- Holds the moving end of a cable chain on the side of a lifter's boom nose.
- Datum: the outer face of the nose's 15 mm steel side plate, at that plate's lower edge.
- The chain's end fitting is 50 mm long and 42 mm wide. It stands on this part, with its centreline 27 mm out from the face.
- The fitting has two captive M5 nuts, 30 mm apart along the boom, reached from below.
- The support surface lies 3 mm above the side plate's lower edge.
- Chain and leads pull with about 50 N in any direction, over thousands of strokes.
- People reach past it when they service the leads.
- 60 a year.

A small flat shelf is enough here. Its inner edge is welded along the nose's side plate, flush with the lower edge, and 3 mm of thickness brings its top to the height the chain needs.

It measures 70 mm along the boom and stands out 58 mm. The fitting's foot ends 48 mm from the face, which leaves a 10 mm margin, as at both ends. Two 5.5 mm holes, 30 mm apart, take the M5 screws from below.

A 50 N pull at 27 mm bends the welded edge by 1.35 N·m, about 13 MPa, so no rib or flange is needed even with repeated strokes. The outer corners are rounded to 6 mm for the hands that pass.

The blank is laser-cut S355, the same steel as the plate it is welded to, and is tumbled to break its edges.

The model, in build123d:

```python
"""Chain bracket. The origin lies on the underside, midway between the screw holes and 27 mm out from the side plate's face; x runs along the boom, y toward the plate, z up."""

import math
from build123d import *

SIDES = (-1, 1)
CLEAR = {3: 3.4, 4: 4.5, 5: 5.5, 6: 6.6, 8: 9, 10: 11, 12: 13.5}  # ISO 273
HEAVY_SHEET = 3
CHAIN_Y = -92
CHAIN_END_SCREWS = 30
NOSE_W = 100
NOSE_T = 15
NOSE_OUT = NOSE_W / 2 + NOSE_T
CHAIN_BRACKET = (70, 58)


def closed(turns):
    """A face from corners (start, middle, end); the middle is None at a sharp one."""
    edges = []
    for (start, middle, end), following in zip(turns, turns[1:] + turns[:1]):
        if middle is not None:
            edges.append(Edge.make_three_point_arc(start, middle, end))
        if (following[0] - end).length > 1e-6:
            edges.append(Edge.make_line(end, following[0]))
    face = Face(Wire(edges))
    return face if face.normal_at().Z > 0 else -face


def outline(*corners):
    """A face through corners (x, y), or (x, y, radius) where they are rounded."""
    turns = []
    for k, corner in enumerate(corners):
        here = Vector(corner[:2])
        back, on = ((Vector(corners[i % len(corners)][:2]) - here).normalized() for i in (k - 1, k + 1))
        if len(corner) == 2:
            turns.append((here, None, here))
            continue
        half, r = math.acos(back.dot(on)) / 2, corner[2]
        turns.append((here + back * (r / math.tan(half)), here + (back + on).normalized() * (r / math.sin(half) - r), here + on * (r / math.tan(half))))
    return closed(turns)


def holes(d, *points):
    with Locations(*points):
        Circle(d / 2, mode=Mode.SUBTRACT)


with BuildPart() as piece:
    with BuildSketch():
        edge = -CHAIN_Y - NOSE_OUT
        add(outline((-CHAIN_BRACKET[0] / 2, edge), (-CHAIN_BRACKET[0] / 2, edge - CHAIN_BRACKET[1], 6), (CHAIN_BRACKET[0] / 2, edge - CHAIN_BRACKET[1], 6), (CHAIN_BRACKET[0] / 2, edge)))
        holes(CLEAR[5], *[(side * CHAIN_END_SCREWS / 2, 0) for side in SIDES])
    extrude(amount=HEAVY_SHEET)

result = piece.part
```
